A drone's nozzle tube hangs from its feed tube on four hollow links, which also carry the liquid. This is the link.

Measured along it from the upper seat:
- upper fitting: face at 0, aluminium, with a plain mouth 8.5 mm wide and 2 mm deep that clears the end of the link's thread, then threaded M8 × 1 to 13 mm deep, with a 7 mm passage beyond;
- lower fitting: face at 36 mm, with the same mouth, thread and depth; the nozzle tube's axis is 30 mm further on.

Duty:
- 2.5 l/min at up to 3.5 bar, shared by the four;
- 10 N across the link at the nozzle tube, its share of a 1.3 kg boom at 3 g;
- crop spray inside and out.

It is screwed in by hand tool, with sealant on the threads. Yearly need: 2,000.

The link is a pipe, a spacer and a small cantilever in one. I turn it from 11 mm hexagon brass, which cuts freely and doesn't gall in aluminium threads.

It is 60 mm long: 36 mm between the seats and a 12 mm M8 × 1 stud at each end, 1 mm short of the threads' depth. The hexagon is kept for about 13 mm near the upper seat for a spanner. The rest is turned to 10 mm, which still gives a shoulder on the lower fitting.

The 5 mm bore is drilled from both ends, since 60 mm is twelve diameters. At 0.6 l/min a link the flow is about 0.5 m/s, so little pressure is lost.

The weakest section is the upper thread's root, 6.8 mm outside and 5 mm inside. There 10 N at 66 mm gives 0.66 N m on 21 mm³, or 31 MPa, well below the yield of brass.

The model, in build123d:

```python
"""Hanger nipple, the link. z runs from the feed tube's axis toward the nozzle tube: the upper seat is at z = 40, the lower one at z = 76."""

from build123d import *

HANGER_L = 106
BLOCK_SEAT = 30
STEM_L = 40
NIPPLE_AF, NIPPLE_BORE, NIPPLE_SEAT = 11, 5, HANGER_L - BLOCK_SEAT
NIPPLE_OUTSIDE = [(3.3, STEM_L - 12), (4, STEM_L - 11.3), (4, STEM_L), (5.5, STEM_L), (6.4, STEM_L + 0.6), (6.4, STEM_L + 13), (5, STEM_L + 15), (5, NIPPLE_SEAT),
                  (4, NIPPLE_SEAT), (4, NIPPLE_SEAT + 11.3), (3.3, NIPPLE_SEAT + 12)]


def outline(points):
    """A face through (x, y) corners; a third number rounds that corner."""
    face = Face(Wire.make_polygon([p[:2] for p in points]))
    for x, y, radius in (p for p in points if len(p) > 2):
        face = face.fillet_2d(radius, [face.vertices().sort_by_distance((x, y, 0))[0]])
    return face if face.normal_at().Z > 0 else -face


def half_section(outside, bore=0):
    """The section of a round piece: its outside as (r, z) from below, and its bore as a radius or likewise."""
    inside = bore if isinstance(bore, list) else [(bore, outside[0][1]), (bore, outside[-1][1])]
    return Plane.XZ * outline(outside + inside[::-1])


outside = NIPPLE_OUTSIDE
bore = NIPPLE_BORE / 2
af = NIPPLE_AF

with BuildPart() as piece:
    revolve(half_section(outside, bore), Axis.Z)
    with BuildSketch(Plane.XY.offset(outside[0][1])):
        RegularPolygon(af / 2, 6, major_radius=False)
    extrude(amount=outside[-1][1] - outside[0][1], mode=Mode.INTERSECT)

result = piece.part
```
